A drone's 30 litre spray tank is emptied on the ground through an opening in its floor. This is the threaded outlet for the drain cap.

What it has to do:
- Fit a 31 mm hole in the tank's floor and point straight down. The hole is in the bottom of a round recess in the floor, 6 mm deep and 38 mm wide inside. The tank is HDPE with a 3.2 mm wall, and the joint must never leak or come loose.
- Take a screw cap with a 36 × 2 mm thread, which seals with an O-ring of 23 mm bore and 2.5 mm cord on the outlet's end face. The face lies 14 mm below the underside of the floor round the hole.
- Empty a full tank in about two minutes with the filler open.
- Resist pesticide and liquid fertiliser. The liquid stands up to 480 mm above it.
- 1,000 a year.

A joint that never leaks is best welded, and HDPE welds best to itself. The neck is moulded and spun into the tank's floor. Its 31 mm spigot reaches 8 mm into the hole, and the shoulder above the thread bears on the floor round it. Past the 3.2 mm wall the spigot stands 4.8 mm up in the recess, still 1.2 mm below the rest of the floor, so only 2 to 3 ml stay behind round it.

The thread is 36 × 2 mm, cut on a lathe after moulding, so the mould needs no slides to form it. At the open end the first 2.8 mm are plain and narrower, 33.4 mm across. They guide the cap and clear the run-out of its thread.

The end face is a rim 2.5 mm thick with a 22 mm opening, wide enough to seat the O-ring. Behind the rim the bore opens to nearly 27 mm, which thins the wall under the thread from 7 mm to 4.6, so that it sinks less there. The spigot's wall is thinner still, just under 2 mm.

With 480 mm of liquid above it, a 22 mm opening starts at about 0.7 litres a second. As the level falls, 30 litres take about a minute.

The part in OpenSCAD (millimetres):

```openscad
// Drain neck, drawn upside down: z = 0 is the end face, z points out of the tank, and the underside of the tank's floor is z = -14.

$fn = 96;

DRAIN_D = 36;
DRAIN_BORE = 22;
DRAIN_PITCH = 2;
DRAIN_H = 14;
NECK_STEP = 2.5;
NECK_WALL = 4.6;
NECK_SPIGOT = 8;

r = DRAIN_D / 2;
pilot = r - 0.65 * DRAIN_PITCH;
end = -DRAIN_H - NECK_SPIGOT;

shoulder = -2.5;
flare = 0.3;
fillet_r = 1;

// The fillet between the flared inner wall and the shoulder.
lean = atan(flare / (shoulder - end));
fillet_x = r - NECK_WALL - fillet_r * (1 - sin(lean)) / cos(lean);
fillet_y = shoulder - fillet_r;
steps = $fn / 4;
fillet_arc = [for (i = [0 : steps])
    let (a = lean + (90 - lean) * i / steps)
    [fillet_x + fillet_r * cos(a), fillet_y + fillet_r * sin(a)]];

rotate_extrude()
    polygon(concat(
        [
            [DRAIN_BORE / 2, 0],
            [pilot - 0.1, 0],
            [pilot, -DRAIN_PITCH - 0.8],
            [r, -DRAIN_PITCH - 1.4],
            [r, -DRAIN_H],
            [r - NECK_STEP, -DRAIN_H],
            [r - NECK_STEP - 0.1, end],
            [r - NECK_WALL + flare, end]
        ],
        fillet_arc,
        [[DRAIN_BORE / 2, shoulder]]
    ));
```
